This is the fixed core of a quadcopter's outrunner motor: it joins bearings and stator to the arm. 20,000 a year.

Heights are from the arm's top face, in mm:
- The arm is 6 thick. M3 x 10 screws come up through it on a 19 circle, at 45 degrees to the arm.
- Two bearings, 5 x 11 x 5, lie at 3 to 8 and at 13.6 to 18.6. The shaft's preload pushes them toward each other, and 29 N of thrust pushes the lower one upward.
- The stator has a bore of 13, is 10 high and starts at 7.4. It is bonded on.
- Its windings begin at a radius of 8.3 and hang down to 5.3. Three wire tails leave downward, 10.8 from the axis, toward the arm's root.
- The rotor turns around the stator with an air gap of 0.2, so seats must be true to each other.

Everything that matters here is round and about one axis, so I turn it from bar and then mill the scallops and tap the holes. The wall between bearing and stator is only about 1 mm, which calls for a strong alloy: 7075-T6, anodised.

The bearings go in from opposite ends, each against a central land with a 9.6 mm bore. The preload pushes both onto it, and so does the thrust on the lower one: 29 N on 22 mm² is little. The seats are bored to 10.99 mm for a light press.

Outside, a 15 mm neck ends in a shoulder at 7.4 mm, where the stator sits on a 12.94 mm seat with room for adhesive.

The flange is 25 mm across and 4 mm thick. That uses the full 4 mm of screw and stays under the windings. Four scallops lighten it, and the wire tails pass down through one of them.

The part in OpenSCAD (millimetres):

```openscad
// Motor base.

$fn = 96;

M3 = 3;
MOTOR_PCD = 19;
BEARING_D = 11;
BEARING_W = 5;
LOWER_BEARING_Z = 3;
UPPER_BEARING_Z = 13.6;
BASE_D = 25;
BASE_T = 4;
BASE_NECK_D = 15;
BASE_LAND_D = 9.6;
BASE_MOUTH_D = 11.4;
SCALLOP_D = 9;
BASE_H = UPPER_BEARING_Z + BEARING_W;
STATOR_BORE = 13;
STATOR_Z = 7.4;
GLUE_GAP = 0.06;
LEAD_IN = 0.3;
BEARING_GRIP = 0.01;
eps = 0.1;

seat = (STATOR_BORE - GLUE_GAP) / 2;
bore = (BEARING_D - BEARING_GRIP) / 2;
land = BASE_LAND_D / 2;
c = LEAD_IN;
mouth = BASE_MOUTH_D / 2;
lower_stop = LOWER_BEARING_Z + BEARING_W;

// Radius and height, to be revolved about z.
module half_section() {
    polygon([
        [mouth, 0],
        [BASE_D / 2 - c, 0],
        [BASE_D / 2, c],
        [BASE_D / 2, BASE_T - c],
        [BASE_D / 2 - c, BASE_T],
        [BASE_NECK_D / 2, BASE_T],
        [BASE_NECK_D / 2, STATOR_Z],
        [seat, STATOR_Z],
        [seat, BASE_H - c],
        [seat - c, BASE_H],
        [bore + c, BASE_H],
        [bore, BASE_H - c],
        [bore, UPPER_BEARING_Z],
        [land, UPPER_BEARING_Z],
        [land, lower_stop],
        [bore, lower_stop],
        [bore, LOWER_BEARING_Z - c],
        [mouth, LOWER_BEARING_Z - 2 * c]
    ]);
}

module flange_hole(d) {
    translate([0, 0, -eps])
        cylinder(d = d, h = BASE_T + 2 * eps);
}

module base() {
    difference() {
        rotate_extrude()
            half_section();

        for (k = [0 : 3]) {
            rotate([0, 0, 90 * k])
                translate([BASE_D / 2, 0, 0])
                    flange_hole(SCALLOP_D);

            rotate([0, 0, 45 + 90 * k])
                translate([MOTOR_PCD / 2, 0, 0])
                    flange_hole(M3);
        }
    }
}

base();
```
